Under each corner of a boat's 3 mm ABS hatch, something must back a quarter-turn latch that can pull with 400 N; four corners on 100 boats make 400 a year. From the middle of the hatch, the latch's 38 mm threaded body passes at x 187, y 196 and is clamped between its own 46 mm flange on top of the hatch and a ring nut 44 mm across below; two ribs under the hatch end at x 145 and y 145, with their outer faces at y 220.8 and x 231.8. The corner drops into a hatchway that reaches x 233 and y 222 with a 20 mm corner radius, and it sees splashes and sun-warmed air.

The closed latch pulls its flange down on the hatch, on an annulus between 38.5 and 46 mm, 498 mm² in all, so 400 N gives 0.8 MPa; the ring nut only clamps. The concern is the thin hatch bending round the latch, not crushing.

A flat 5 mm ABS plate, laser-cut and bonded on, brings the thickness there to 8 mm and bonds as well as the hatch's own material. It measures 86.8 by 75.8 mm: it starts where the two ribs end, so that it joins them into a frame, and stops level with their outer faces, 1.2 mm inside the hatchway. Its outer corner has the hatchway's 20 mm radius.

The latch hole is 38.5 mm and leaves 5.5 mm at the narrowest edge, which still carries the whole nut. The plate has no upper or lower side, so one cut shape turns over to serve all four corners.

The model, in FreeCAD:

```python
"""Latch doubler. Backs the hatch round a latch, and joins the ends of two ribs; about the middle of the hatch."""

import FreeCAD as App
import Part
from FreeCAD import Vector

HATCH_L = 564
COAMING_L, COAMING_W, COAMING_R, COAMING_LAND = 516, 494, 45, 25
PANEL_T = 5
LATCH_AT = [(x, y) for x in (95, HATCH_L - 95) for y in (-196, 196)]  # flush in the hatch
LATCH_D = 38
RIB_L = 290
RIB_PLAY = 1.2


def rounds(shape, places, d):
    """Round holes through the shape at hand."""
    for px, py in places:
        shape = shape.cut(Part.makeCylinder(d / 2, PANEL_T + 2, Vector(px, py, -PANEL_T / 2 - 1)))
    return shape


x, y = (size / 2 - COAMING_LAND - RIB_PLAY for size in (COAMING_L, COAMING_W))
doubler = Part.makeBox(x - RIB_L / 2, y - RIB_L / 2, PANEL_T, Vector(RIB_L / 2, RIB_L / 2, -PANEL_T / 2))
corner = [e for e in doubler.Edges if e.CenterOfMass.distanceToPoint(Vector(x, y, 0)) < 0.01]
doubler = doubler.makeFillet(COAMING_R - COAMING_LAND, corner)
doubler = rounds(doubler, [(LATCH_AT[-1][0] - HATCH_L / 2, LATCH_AT[-1][1])], LATCH_D + 0.5)

result = doubler
Part.show(result)
```
